Each capacitor cell needs an oil-tight case, open at the top until its lid is seamed on. Datum: the centre of the case's underside.

- Holds a wrapped pack of live parts, 111.2 x 90.6 mm with 14.1 mm corners, plus 0.3 mm of play all round. The pack starts 2.6 mm above the datum, on a pad of 105 x 84.4 mm, 2 mm thick.
- The lid, of 0.6 mm steel, is rolled round the case's edge in a double seam; the top of the finished seam is 203 mm above the datum.
- Stands on a flat steel floor. A clamp 38 mm long presses one long side of the rim down with 500 N.
- Neighbouring cells follow at 117 mm in length; a 6 mm rod stands 51.2 mm from the centre across the width. The seam adds 1.8 mm per side.
- Must hold oil for life, and about 5 bar once, if the cell fails.
- Sheds about 9 W to still air.
- 12,000 a year.

Oil for life argues for as few joints as possible. I draw the can in stages from one blank of DC01, so the lid seam is the only one; a folded body would add a side seam and a bottom seam.

The pack and its play set the inside at 111.8 x 91.2 mm. With 0.6 mm walls the outside is 113 x 92.4 mm, and the seam still fits the pitch. Thin steel also passes the heat easily and matches the lid, so both roll together. Under the clamp the wall carries 500 / (38 x 0.6) = 22 MPa.

Deep drawing wants round corners: 15 mm upright, which still clears the pack, and 4 mm at the foot. The draw leaves a flange at the top. It is trimmed, and the seamer folds it into the hook that the lid grips. Whether the seam holds 5 bar has to be tested.

CAD program (FreeCAD, mm):

```python
"""Can. With its seam hook; before seaming, with a flat flange of the given width."""

import FreeCAD as App
import Part
from FreeCAD import Vector

CAN_L, CAN_W, CAN_R, CELL_H = 113, 92.4, 15, 203
CAN_T, FOOT_R = 0.6, 4
SEAM_H = 3


def can_outline(grow, z=0):
    """The can's plan, grown on all sides, at height z."""
    x, y = CAN_L / 2 - CAN_R, CAN_W / 2 - CAN_R
    corners = [(x, y, 0), (-x, y, 90), (-x, -y, 180), (x, -y, 270)]
    arcs = [
        Part.makeCircle(CAN_R + grow, Vector(cx, cy, z), Vector(0, 0, 1), a, a + 90)
        for cx, cy, a in corners
    ]
    edges = []
    for arc, following in zip(arcs, arcs[1:] + arcs[:1]):
        start = arc.valueAt(arc.LastParameter)
        end = following.valueAt(following.FirstParameter)
        edges += [arc, Part.makeLine(start, end)]
    return Part.Face(Part.Wire(edges))


def rim(part, grow, z):
    """The edges of a part that lie on that outline."""
    outline = can_outline(grow, z).OuterWire
    found = []
    for edge in part.Edges:
        middle = edge.valueAt((edge.FirstParameter + edge.LastParameter) / 2)
        if outline.distToShape(Part.Vertex(middle))[0] < 0.01:
            found.append(edge)
    return found


flange = 0

t, top = CAN_T, CELL_H - CAN_T
can = can_outline(0).extrude(Vector(0, 0, top))
can = can.fuse(can_outline(flange or 2 * t, top).extrude(Vector(0, 0, -t)))
can = can.cut(can_outline(-t, t).extrude(Vector(0, 0, top))).removeSplitter()
can = can.makeFillet(FOOT_R, rim(can, 0, 0))
can = can.makeFillet(FOOT_R - t, rim(can, -t, t))
if flange:
    can = can.makeFillet(t, rim(can, 0, top - t))
    can = can.makeFillet(2 * t, rim(can, -t, top))
else:
    drop = Vector(0, 0, 2 * t - SEAM_H)
    hook = can_outline(2 * t, top).extrude(drop).cut(can_outline(t, top).extrude(drop))
    can = can.fuse(hook).removeSplitter()
    can = can.makeFillet(t, rim(can, -t, top) + rim(can, 2 * t, top))

result = can
Part.show(result)
```
